A crop-spraying drone carries its satellite antenna, which has a compass inside, above an upright 6 mm aluminium rod, and this part joins the two. Taking the rod's top end as zero, the rod is bare for 50 mm below it; the antenna weighs 38 g, is 59 mm across and stands centred over the rod and square to it, on a flat underside 48 mm across, and in the hardest climb, at 5 g, it loads the joint with 2 N. The part lives in sun, spray and washing water and must not disturb the compass; 1,000 are needed a year.

The compass rules out steel, so I mould the part in glass-filled nylon and glue it to both neighbours. A disc 36 mm across stays inside the antenna's flat and gives about 1,000 mm² of bond, ample for 2 N.

Under the disc a socket takes 10 mm of the rod. Its bore is 6.06 mm at the floor and 6.26 mm at the mouth, which is both the draft that the core needs and the room for glue. The floor is closed, so the rod's end sets the antenna's height.

The socket's wall is 1.8 to 2.2 mm, close to the disc's 2 mm, so the moulding cools evenly. A short cone joins the socket to the disc and softens the corner that a sideways knock would bend. The outside narrows downwards from the top face and the bore widens towards its mouth; the mould parts at the top face and needs no slide.

The model, in CadQuery:

```python
"""Mast disc."""

import cadquery as cq

MAST_D = 6
MAST_DISC = (36, 2)
MAST_BOSS, MAST_SEAT = 10.4, 10

r, thick = MAST_DISC[0] / 2, MAST_DISC[1]
disc = (
    cq.Workplane("XZ")
    .polyline([
        (0, 0),
        (MAST_D / 2 + 0.03, 0),
        (MAST_D / 2 + 0.13, -MAST_SEAT),
        (MAST_BOSS / 2 - 0.3, -MAST_SEAT),
        (MAST_BOSS / 2, -1.5),
        (MAST_BOSS / 2 + 1.5, 0),
        (r - 0.1, 0),
        (r, thick),
        (0, thick),
    ])
    .close()
    .revolve(360, (0, 0, 0), (0, 1, 0))
)

result = disc
```
